This is the floor of a laboratory cabinet on casters. Datum: centre of its top face, x forward, y to the right seen from the front.

- Skins above it: outline 570 x 500 mm, corners R55.
- Casters: M10 stems at x ±245, y ±210, with 30 mm washers. Wheels trail 25 mm from the stem.
- Upright sheets, 2 mm thick, welded to it and located by 5 mm wide pegs centred at (-200, 1), (110, 1) and (191, ±200), and by 20 mm wide tabs at the rear edge, y ±100. The rear sheet ends at y ±162, in flanges that run 20 mm forward.
- Pump mounts: M4 studs at x -178, -82, -58 and 38, each at y -170 and -90. They reach 4 mm below the top face.

The cabinet weighs up to 110 kg. On uneven floors two diagonal casters may carry it all, 540 N each. Water may drip on it. We build 400 a year.

The casters decide the thickness. Each can carry 540 N on a wheel 25 mm from its stem, and the stems stand up to 54 mm from the nearest upright. There the plate bends with up to 540 N x 79 mm = 42.7 N·m. Spread at 45 degrees from the washer, as far as the plate's side edge, this falls on a strip about 90 mm wide, and 4 mm steel sees 6 x 42,700 / (90 x 16) = 178 MPa. That leaves a margin of 1.3 to the 235 MPa yield of S235. At 3 mm it would be 316 MPa, above the yield.

The 4 mm also matches the reach of the pump studs. A flat plate is enough, so it is laser cut from S235 without bends, and 400 a year need no tool. Because water may drip on it, it is painted after welding, with the M4 threads masked.

The outline follows the skins. Caster holes are 10.5 mm. Peg holes are round, 5.6 mm, because a 5 x 2 mm peg measures 5.4 mm across its corners. The tabs drop into notches 20.2 mm wide and 2 mm deep. Eight holes, drawn 4 mm wide, take the pump studs; they are to be drilled 3.3 mm and tapped M4. The long edges are broken 0.2 mm for the hands.

The part in CadQuery (millimetres):

```python
"""Base. z = 0 is the ground under the casters; the datum, the centre of the top face, lies at z = 82."""

import cadquery as cq

FRONT = 285
SIDE = 250
CORNER = 55
REAR = -FRONT
BASE_Z = 78
BASE_T = 4
FRAME_T = 2
EDGE_BREAK = 0.2  # on the edges of the outline
BULK_X = 190
PEG_HOLE = 5.6
PEG_X = (-200, 110)
PEG_Y = 200
TAB_W = 20
TAB_Y = 100
CASTER_X = 245
CASTER_Y = 210
CASTERS = [(CASTER_X, -CASTER_Y), (-CASTER_X, -CASTER_Y), (CASTER_X, CASTER_Y), (-CASTER_X, CASTER_Y)]  # x, y
PUMP_X = (-10, -130)
PUMP_Y = -205
PUMP_SCREWS = [(x, y) for x in (-48, 48) for y in (35, 115)]
MOUNTS = [(x + u, PUMP_Y + v) for x in PUMP_X for u, v in PUMP_SCREWS]
BASE_PEGS = [*[(x, FRAME_T / 2) for x in PEG_X], *[(BULK_X + FRAME_T / 2, s * PEG_Y) for s in (-1, 1)]]

# the long cut edges are broken on both faces
panel = (
    cq.Workplane("XY", origin=(0, 0, BASE_Z))
    .box(2 * FRONT, 2 * SIDE, BASE_T, centered=(True, True, False))
    .edges("|Z")
    .fillet(CORNER)
    .faces("|Z")
    .edges()
    .chamfer(EDGE_BREAK)
)

result = (
    panel.faces(">Z")
    .workplane(origin=(0, 0, 0))
    .pushPoints(CASTERS)
    .hole(10.5)
    .pushPoints(MOUNTS)
    .hole(4)
    .pushPoints(BASE_PEGS)
    .hole(PEG_HOLE)
    .pushPoints([(REAR, -TAB_Y), (REAR, TAB_Y)])
    .rect(2 * FRAME_T, TAB_W + 0.2)
    .cutThruAll()
)
```
